One of a pair of connecting rods that raise an automaton's arm. Distances are outward from the machine's middle plane.

At the lower end, the rod turns on a 6 mm crank pin, between a spoked wheel's face at 38 mm and a retaining ring at 45.4 mm. Away from the pin, it must stay at least 1 mm off the wheel.

At the upper end, 111.5 mm away between centres, it is fixed on an 8 mm cross pin that ends at 45 mm. The pin turns in the arm, whose face is at 10.6 mm. A flat on the pin, 1 mm deep, runs from its end in to 39 mm and stops in a 45° shoulder. It faces square to the rod, clockwise from the crank-to-cross-pin line as seen from the middle plane.

Forced at mid-stroke, the rod may carry up to 20 N. Indoor use; 30 a year.

The arm and the wheel lie far apart, so the rod has to bridge 34 mm sideways as well as 111.5 mm between pins. A 12 mm sleeve at the upper end reaches in to 11 mm, 0.4 mm off the arm. It backs up the cross pin, which would otherwise stand bare over that length.

The bar itself is 12 mm wide and 5 mm thick, and runs 2 mm clear of the wheel. At the crank end, a 10 mm boss makes the eye 6.6 mm long, leaving 0.4 mm at the wheel and at the ring. Its bore is 6.3 mm.

The sleeve's 8.2 mm bore has a 6 mm flat and a 45° shoulder to match the pin, so the rod gets its place and angle when pushed home.

It is printed in PLA with its outer face on the bed and the sleeve up. The bar's pull then runs along the layers, and nothing needs support.

The part in CadQuery (millimetres):

```python
"""Far lift rod. The crank pin's axis is the z axis; the outer face, 45 mm from the middle plane, lies on z = 0, and z points in toward that plane."""

from math import sqrt
import cadquery as cq

RUN = 0.3  # a running bore over its pin
GLUE = 0.2  # a glued seat over its pin or tenon
GAP = 0.4  # end play between pieces that move
LEAD = 0.4  # lead-in chamfer of bores and pins
ROD_CLEAR = 2  # between the bar and the wheel's face
PIN_D, SMALL_PIN_D = 8, 6
FLAT = 1  # depth of the flat
KEY_L = 6  # length of the flat in a hub
PLATE_T = 5
FRAME_HALF = 16
WHEEL_FACE = 38
LIFT_ROD_L = 111.5
LIFT_ROD_W = 12
LIFT_ROD_EYE_D = 13
LIFT_ROD_BOSS_D = 10  # the boss at the crank pin, toward the wheel
LOWER_BOSS_D = 12

FRAME_IN = FRAME_HALF - PLATE_T
FAR_ROD_OUT = WHEEL_FACE + ROD_CLEAR + PLATE_T

seat_r = (PIN_D + GLUE) / 2
flat_y = PIN_D / 2 - FLAT + GLUE / 2


def keyed(z, grow=0.0):
    """The section of the seat at its flat, which faces -y."""
    r, y = seat_r + grow, flat_y + grow
    x = sqrt(r**2 - y**2)
    return (
        cq.Workplane("XY", origin=(LIFT_ROD_L, 0, z))
        .moveTo(-x, -y)
        .threePointArc((0, r), (x, -y))
        .close()
        .val()
    )


face = FAR_ROD_OUT
sleeve_l, eye_l = face - FRAME_IN, PLATE_T + ROD_CLEAR - GAP

bar = (
    cq.Workplane("XY")
    .center(LIFT_ROD_L / 2, 0)
    .slot2D(LIFT_ROD_L + LIFT_ROD_W, LIFT_ROD_W)
    .extrude(PLATE_T)
)
eye = cq.Workplane("XY", origin=(LIFT_ROD_L, 0, 0)).circle(LIFT_ROD_EYE_D / 2).extrude(PLATE_T)
sleeve = cq.Workplane("XY", origin=(LIFT_ROD_L, 0, 0)).circle(LOWER_BOSS_D / 2).extrude(sleeve_l)
boss = cq.Workplane("XY").circle(LIFT_ROD_BOSS_D / 2).extrude(eye_l)
part = bar.union(eye).union(sleeve).union(boss)

# the running bore, with a lead-in at both mouths
part = (
    part.cut(cq.Workplane("XY").circle((SMALL_PIN_D + RUN) / 2).extrude(eye_l))
    .edges(cq.selectors.RadiusNthSelector(0))
    .chamfer(LEAD)
)

# the hub's bore from its outer face: the key, its shoulder and a round pilot
rise = FLAT + 2 * LEAD
low, high = -GLUE / 2, KEY_L + GLUE / 2
key = (
    cq.Workplane("YZ", origin=(LIFT_ROD_L, 0, 0))
    .polyline([
        (-flat_y, low),
        (-flat_y - rise, low - rise),
        (-flat_y - rise, high + rise),
        (-flat_y, high),
    ])
    .close()
    .extrude(PIN_D, both=True)
)
seat = (
    cq.Workplane("XY", origin=(LIFT_ROD_L, 0, 0))
    .circle(seat_r)
    .extrude(sleeve_l)
    .cut(key)
)
part = (
    part.cut(seat)
    .faces(">Z")
    .edges(cq.selectors.RadiusNthSelector(0))
    .chamfer(LEAD)
)

# the lead-in at the keyed mouth
mouth = cq.Solid.makeLoft([keyed(0, LEAD), keyed(LEAD)], True)
result = part.cut(cq.Workplane(obj=mouth))
```
